At the open end of a spinning magnet ring we need a piece that spaces the magnets and keeps sand out of the motor. Take the plane on which the magnets stand as zero, with the magnets above.

There are fourteen, 8 mm wide and 2.1 mm thick, on a 42.4 mm inside diameter. The steel ring round them has a 46.7 mm bore, widening to 47.3 mm from zero down to its end at −3.5 mm; the piece is glued in there. A fixed lip, 45 mm across, reaches up from below to −1.5 mm and must not touch. Any grain that gets past it has to fit through a 0.35 mm gap further in. The ring turns at up to 7,560 rpm in salt water. It must not lead flux from one magnet to the next. 3,000 a year.

A non-magnetic piece with fourteen small fingers would take long to mill, so it is moulded. PBT takes up little water, unlike nylon, and its glass filling keeps the bore steady.

The outside is 47.2 mm, which leaves a glue line in the 47.3 mm seat. The skirt's bore is 45.4 mm, 0.2 mm clear of the lip all round. The moulding's tolerance of −0.15 to +0.1 mm on the bore moves that to between 0.12 and 0.25 mm, so, if it is centred while the glue sets, it neither rubs nor passes a grain too big for the 0.35 mm gap.

A flange 1 mm thick runs in to the magnets' inside diameter. They stand on it, and it stays 0.5 mm above the lip. The fingers rise 2 mm between the magnets and leave spaces of 8.2 mm, 0.2 mm more than a magnet's width. The skirt ends at −3 mm, inside the steel ring's edge.

The model, in CadQuery:

```python
"""Rotor end ring."""

import cadquery as cq

LEAD_IN = 0.3
LIP_D = 45
RING_BORE = 46.7
POLES = 14
MAGNET_W = 8
MAGNET_T = 2.1
MAGNET_GLUE = 0.05
MAGNET_PLAY = 0.2
MAGNET_D = RING_BORE - 2 * MAGNET_GLUE
MAGNET_BORE = MAGNET_D - 2 * MAGNET_T
NOTCH_W = MAGNET_W + MAGNET_PLAY  # the space between two fingers, for one magnet
MOUTH_D = 47.3
END_RING_D, END_RING_H = MOUTH_D - 2 * MAGNET_GLUE, 3
END_FLANGE, END_FINGER, END_ROOT = 1, 2, 0.3
SAND_GAP = 0.2  # between lip and end ring: a grain that gets in here also passes the 0.35 gap further in
SKIRT_BORE = LIP_D + 2 * SAND_GAP


def between_magnets(d, width, height):
    """What is left of the ring from the magnets' bore out to d, when a gap of that width is cut for each magnet."""
    gaps = (
        cq.Workplane("XY")
        .polarArray((MAGNET_BORE + MAGNET_T) / 2, 0, 360, POLES)
        .rect(2 * MAGNET_T, width)
        .extrude(height)
    )
    return cq.Workplane("XY").circle(d / 2).circle(MAGNET_BORE / 2).extrude(height).cut(gaps)


def make_end_ring():
    """Its fingers space the magnets at the open end, and its skirt runs round the base's lip. The magnets stand on z = 0."""
    fingers = between_magnets(MAGNET_D, NOTCH_W, END_FINGER)
    ring = (
        cq.Workplane("XZ")
        .moveTo(MAGNET_BORE / 2, 0)
        .lineTo(END_RING_D / 2, 0)
        .lineTo(END_RING_D / 2, -END_RING_H)
        .lineTo(SKIRT_BORE / 2 + LEAD_IN, -END_RING_H)
        .lineTo(SKIRT_BORE / 2, -END_RING_H + LEAD_IN)
        .lineTo(SKIRT_BORE / 2, -END_FLANGE - END_ROOT)
        .tangentArcPoint((SKIRT_BORE / 2 - END_ROOT, -END_FLANGE), relative=False)
        .lineTo(MAGNET_BORE / 2, -END_FLANGE)
        .close()
        .revolve(360, (0, 0, 0), (0, 1, 0))
    )
    return ring.union(fingers)


result = make_end_ring()
```
